The shade of a wall lamp tilts on this part, which needs 4,000 a year. The origin is the ball's centre; the arm lies behind, the shade in front. A socket with a cone whose wall stands at 20° to the axis, 10.2 mm wide at the front and closing to a 9 mm lip 2.5 behind, must hold a 10 mm ball captive, pressed by a cupped seat with 180 N from the front. The stud is put in through the socket from the front. A 2 mm pin fixed across the socket passes through the ball's centre: the socket must tilt 25° every way, but not spin. The stud is fixed in a body whose face is 4.5 behind, with a 6.0 mm bore 3.5 deep, then an M5 thread 6.5 deep. A hand may twist the shade with 2.5 N m. It shows, in a brass colour.

Twist decides the material. Behind the neck the thread relief is 3.9 across, and if the locking compound on the neck took nothing, 2.5 N m would put 2,500 / 11.65 = 215 MPa of shear there. Mild steel would yield, so the stud is 42CrMo4, brass plated for looks.

Ball and thread are turned in one chucking. The neck is 5.95: it fits the 6.0 bore, takes the bending there, and lets the lip swing about 25° before they meet. A 0.2 fillet joins it to the ball.

The front of the ball is sawn into a fork 2.1 wide, open toward the shade, so the 2 mm pin can tilt in it but hardly spin. The slot's floor lies 1.3 behind the centre, 0.3 clear of the pin, and falls away at 25° to both sides so that the pin can rock. The ball's front is cut flat at 4.5.

The part in FreeCAD (millimetres):

```python
"""Ball stud."""

from math import radians, tan

import FreeCAD as App
import Part
from FreeCAD import Vector

CHAMFER = 0.5
PLAY = 0.05
BALL_D, BALL_OUT = 10, 4.5
NECK_BORE, NECK_L = 6, 3.5  # the neck runs on into the body, which takes its bending
NECK_D, BALL_THREAD, BALL_THREAD_L, BALL_FLAT = NECK_BORE - PLAY, 5, 6.5, 4.5
RELIEF_D, RELIEF_W, NECK_R = 3.9, 1.5, 0.2
FORK_W = 2.1
FORK_Z = -1.3
TILT = 25  # the lip meets the neck

neck_z = -BALL_OUT - NECK_L
bottom = neck_z - BALL_THREAD_L

tip = Part.makeCone(BALL_THREAD / 2 - CHAMFER, BALL_THREAD / 2, CHAMFER, Vector(0, 0, bottom))
thread = Part.makeCylinder(
    BALL_THREAD / 2, BALL_THREAD_L - RELIEF_W - CHAMFER, Vector(0, 0, bottom + CHAMFER)
)
relief = Part.makeCylinder(RELIEF_D / 2, RELIEF_W, Vector(0, 0, neck_z - RELIEF_W))
neck = Part.makeCylinder(NECK_D / 2, BALL_OUT + NECK_L, Vector(0, 0, neck_z))
ball = Part.makeSphere(BALL_D / 2)
stud = tip.multiFuse([thread, relief, neck, ball])

neck_edges = [
    e for e in stud.Edges if e.BoundBox.ZMin > 0.1 - BALL_OUT and e.BoundBox.ZMax < -1
]
stud = stud.makeFillet(NECK_R, neck_edges)
stud = stud.cut(Part.makeCylinder(BALL_D, BALL_D, Vector(0, 0, BALL_FLAT)))

root = FORK_Z - BALL_D * tan(radians(TILT))
x = -FORK_W / 2
profile = Part.makePolygon([
    Vector(x, 0, FORK_Z),
    Vector(x, BALL_D, root),
    Vector(x, BALL_D, BALL_D),
    Vector(x, -BALL_D, BALL_D),
    Vector(x, -BALL_D, root),
    Vector(x, 0, FORK_Z),
])
fork = Part.Face(profile).extrude(Vector(FORK_W, 0, 0))

result = stud.cut(fork)
Part.show(result)
```
